Design the upper flange for the longer length of a raised crane runway. The finished beam is an I-section 200 mm deep overall, with an 8 mm web on its centreline. Take the axis of the support under the beam joint as datum: the flange starts there, and ends 5,880 mm away against the inner face of an upright end stop.

A rail with a foot 94 mm wide runs along the middle of the top. Two stop gussets, each 10 mm thick, stand on the last 110 mm, with their middles 95 mm either side of the centreline. A wheel brings up to 39 kN, and the beam sees 30 kN m of bending. The hall is damp and dusty with cement. We need 40 a year.

The gussets set the width. Their outer faces are 200 mm apart, so a 200 mm flange carries them right to its edges, and leaves 53 mm beside the rail's foot for its welds.

I choose 12 mm of thickness. The flanges' middles are then 188 mm apart, and 30 kN m becomes 30,000 / 188 = 160 kN along the flange. Over 200 × 12 mm that is 66 MPa, far below the 355 MPa yield of S355.

Flat bar comes in this section, so only the two ends are sawn, and 5,880 mm comes out of a 6 m bar. There are no holes: rail, web, stop and gussets are all welded on. The finished beam is painted against the damp.

CAD program (CadQuery, mm):

```python
"""Long runway top flange."""

import cadquery as cq

COLUMN_Y = (-4400, -1600, 1400, 4400)
RUNWAY_L = 9000
H_SIZE = 200
H_FLANGE = 12
POST_T = 20
RUNWAY_BEAM_L = RUNWAY_L - 2 * POST_T
RUNWAY_SECTIONS = {"Long": (-RUNWAY_BEAM_L / 2, COLUMN_Y[2]), "Short": (COLUMN_Y[2], RUNWAY_BEAM_L / 2)}  # spliced over the third column

section = "Long"
w = H_SIZE
t = H_FLANGE

start, end = RUNWAY_SECTIONS[section]

# Flat bar along x, about the origin.
result = cq.Workplane("XY").box(end - start, w, t)
```
